Design the bearing block for one end of a robot boom's foot shaft. The block stands on a sliding carriage.

- Datum: the shaft's axis. The carriage's flat top is 105 mm below it.
- Fixing from below, through the carriage: two M12 screws 58 mm fore and aft of the axis, and two 10 mm dowels at 28 mm.
- Bearing: taper roller, 40 x 68 x 19, put in from the boom's side. The back of its outer ring is 20 mm in from the block's inner face.
- On the inner face goes a seal retainer, with four M6 screws on a 98 circle. On the outer face goes a cover of 94 mm, with four M5 screws on an 80 circle.
- Load: 9 kN fore and aft, reversing, and 5 kN down.
- Fresh grease must push the old grease out past the seal.
- 40 a year, in a dusty hall.

The fore-and-aft load acts 105 mm above the foot and tries to tip the block, so the foot has to be long. I make it 160 mm, and draw the sides straight from its corners to a 65 mm radius round the bearing. If the block tips on one edge, the far screw is 138 mm away and sees 9 x 105 / 138 = 6.8 kN.

The taper bearing also pushes the block away from the boom. Both loads together are √(9² + 5²) = 10.3 kN, and with the bearing's Y of 1.6 the thrust is 0.5 x 10.3 / 1.6 = 3.2 kN. That way the foot is only 30 mm thick and tips on its outer edge, 15 mm from the screws, so each sees 3.2 x 105 / (2 x 15) = 11 kN more. The worst screw has 18 kN in all, still within an M12 tightened to 30 kN.

It is milled from 30 mm 6061 plate, since 40 a year don't pay for a pattern. The bearing seat is 20 mm deep; behind it a 62 mm bore leaves a 3 mm shoulder. The seat's pressure is about 10,300 / (68 x 14.5) = 10 MPa, from both loads together.

The M12 threads are 28 mm deep, because of the aluminium. The dowel holes are reamed together with the carriage.

The grease nipple enters behind the bearing, 23 mm from the inner face. With the cover closed, grease can only leave through the rollers and under the seal.

The model, in CadQuery:

```python
"""Shaft block. The shaft's axis is z and y points up, away from the carriage; z = 0 is the inner face, toward the boom."""

import math
import cadquery as cq


def polar(length, angle):
    return (length * math.cos(math.radians(angle)), length * math.sin(math.radians(angle)))


def both(size):
    return (-size, size)


def ring(circle, count, start=0):
    return [polar(circle / 2, start + 360 * k / count) for k in range(count)]


PITCH = {3: 0.5, 4: 0.7, 5: 0.8, 6: 1, 8: 1.25, 10: 1.5, 12: 1.75, 16: 2}
CORE = {3: 2.5, 4: 3.3, 5: 4.2, 6: 5, 8: 6.8, 10: 8.5, 12: 10.2, 16: 14}
LEAD_IN = 0.5
PRESS = 0.04
DOWEL = 10
BLOCK_AXIS = 105
BEARING_D = 68
CUP_SEAT = BEARING_D - PRESS
BLOCK_T = 30
BLOCK_R = 65
BLOCK_BASE = 160
BLOCK_SEAT = 20
BLOCK_BORE = 62
BLOCK_SCREWS = both(58)
BLOCK_DOWELS = both(28)
NIPPLE_ANGLE = 140
NIPPLE_Z = 23
END_COVER_SCREWS = ring(80, 4)
RETAINER_SCREWS = ring(98, 4, 45)


def drill(body, place, points, d, depth):
    return body.copyWorkplane(place).pushPoints(points).hole(d, depth)


def tap(body, place, points, size, depth):
    """A blind thread with its tap drill's run-on."""
    body = drill(body, place, points, size, depth)
    return drill(body, place, points, CORE[size], depth + 3 * PITCH[size])


inner_face = cq.Workplane(cq.Plane((0, 0, 0), (1, 0, 0), (0, 0, -1)))
outer_face = cq.Workplane("XY", origin=(0, 0, BLOCK_T))
base_face = cq.Workplane("XZ", origin=(0, -BLOCK_AXIS, BLOCK_T / 2))
nipple_place = cq.Workplane(
    cq.Plane(
        (*polar(BLOCK_R, NIPPLE_ANGLE), NIPPLE_Z),
        (*polar(1, NIPPLE_ANGLE + 90), 0),
        (*polar(1, NIPPLE_ANGLE), 0),
    )
)

# The flanks run from the corners of the base, tangent to the round top
flank = math.hypot(BLOCK_BASE / 2, BLOCK_AXIS)
tangent_angle = math.degrees(math.atan2(BLOCK_AXIS, -BLOCK_BASE / 2) - math.acos(-BLOCK_R / flank))
tx, ty = polar(BLOCK_R, tangent_angle)

block = (
    cq.Workplane("XY")
    .moveTo(-BLOCK_BASE / 2, -BLOCK_AXIS)
    .lineTo(BLOCK_BASE / 2, -BLOCK_AXIS)
    .lineTo(tx, ty)
    .threePointArc((0, BLOCK_R), (-tx, ty))
    .close()
    .extrude(BLOCK_T)
)

# Bearing seat with a lead-in, and the bore through
block = (
    block.copyWorkplane(inner_face)
    .pushPoints([(0, 0)])
    .cboreHole(BLOCK_BORE, CUP_SEAT, BLOCK_SEAT)
    .faces("<Z")
    .edges("%CIRCLE")
    .edges(cq.selectors.RadiusNthSelector(0))
    .chamfer(LEAD_IN)
)

block = tap(block, outer_face, END_COVER_SCREWS, 5, 9)
block = tap(block, base_face, [(x, 0) for x in BLOCK_SCREWS], 12, 28)
block = drill(block, base_face, [(x, 0) for x in BLOCK_DOWELS], DOWEL, 16)
block = drill(block, nipple_place, [(0, 0)], 6, 8)
block = drill(block, nipple_place, [(0, 0)], CORE[6], BLOCK_R - BLOCK_BORE / 2 + 1)
block = tap(block, inner_face, RETAINER_SCREWS, 6, 14)

result = block
```
